A folding two-blade propeller needs its upper hub piece: the one on which the blades pivot, and which the user sees.

Datum: rotor axis, z = 0 on top of the motor. The lower hub piece ends at z 2.4 under the blades, and its middle boss rises to z 5.5. The blade pivots lie 8.5 mm to either side of the axis. Each blade has an eye 3.0 mm thick with a 3.85 mm bore, and must swing freely by about 100 degrees each way. From below, a 1.7 mm thread-forming screw comes up on each pivot axis and ends at z 6.0. The 2.0 mm motor shaft reaches z 7.7 and centres the piece.

At 9,000 rpm each blade pulls outward with 87 N. Two hub screws, with heads 3.2 mm wide, stand 6.2 mm off the axis at right angles to the pivots, and a driver must reach them from above.

200,000 a year.

The 87 N at each pivot decides the material: nylon with 30 % glass, injection moulded, with bar and pivots in one piece.

Two posts of 3.7 mm hang from the bar down to the lower hub piece. They leave 3.1 mm of height for the 3.0 mm eye, so the screws clamp post against hub and never the blade. Even if the bar alone held a post, 87 N at 1.55 mm makes 135 N·mm, which is about 28 MPa at the post's root. In practice the lower piece carries part of that load.

The pilot holes are 1.4 mm and run 1 mm up into the bar. They give the screws 3.6 mm of thread and stay hidden from above.

The bar is 25 mm long, 1.9 mm thick and 8 mm wide. That width leaves the hub screws' heads clear by 0.6 mm, so the whole propeller comes off from above. A 2.1 mm hole fits over the shaft, and the top edge is rounded by 0.4 mm.

The model, in CadQuery:

```python
"""Hub bar."""

import cadquery as cq

DRAFT = 0.6
PILOT_D = 1.4
SIDES = (1, -1)  # left, right
SHAFT_D = 2.0
PIVOT = 8.5
PIVOTS = [(s * PIVOT, 0) for s in SIDES]
HUB_LENGTH = 25.0
HUB_WIDTH = 8.0
HUB_BASE_T = 2.4
HUB_BAR_Z = 5.5
HUB_BAR_T = 1.9
POST_D = 3.7

outline = cq.Sketch().rect(HUB_LENGTH, HUB_WIDTH).vertices().fillet(3.6)

bar = (
    cq.Workplane("XY", origin=(0, 0, HUB_BAR_Z))
    .placeSketch(outline)
    .extrude(HUB_BAR_T, taper=1)
    .faces(">Z")
    .edges()
    .fillet(0.4)
)

# the blades turn on these
posts = (
    cq.Workplane(cq.Plane(origin=(0, 0, HUB_BAR_Z), xDir=(1, 0, 0), normal=(0, 0, -1)))
    .pushPoints(PIVOTS)
    .circle(POST_D / 2)
    .extrude(HUB_BAR_Z - HUB_BASE_T, taper=DRAFT)
)

pilots = (
    cq.Workplane("XY", origin=(0, 0, HUB_BASE_T))
    .pushPoints(PIVOTS)
    .circle(PILOT_D / 2)
    .extrude(HUB_BAR_Z + 1 - HUB_BASE_T)
)

shaft = (
    cq.Workplane("XY", origin=(0, 0, HUB_BAR_Z))
    .circle((SHAFT_D + 0.1) / 2)
    .extrude(HUB_BAR_T)
)

result = bar.union(posts).cut(pilots).cut(shaft)
```
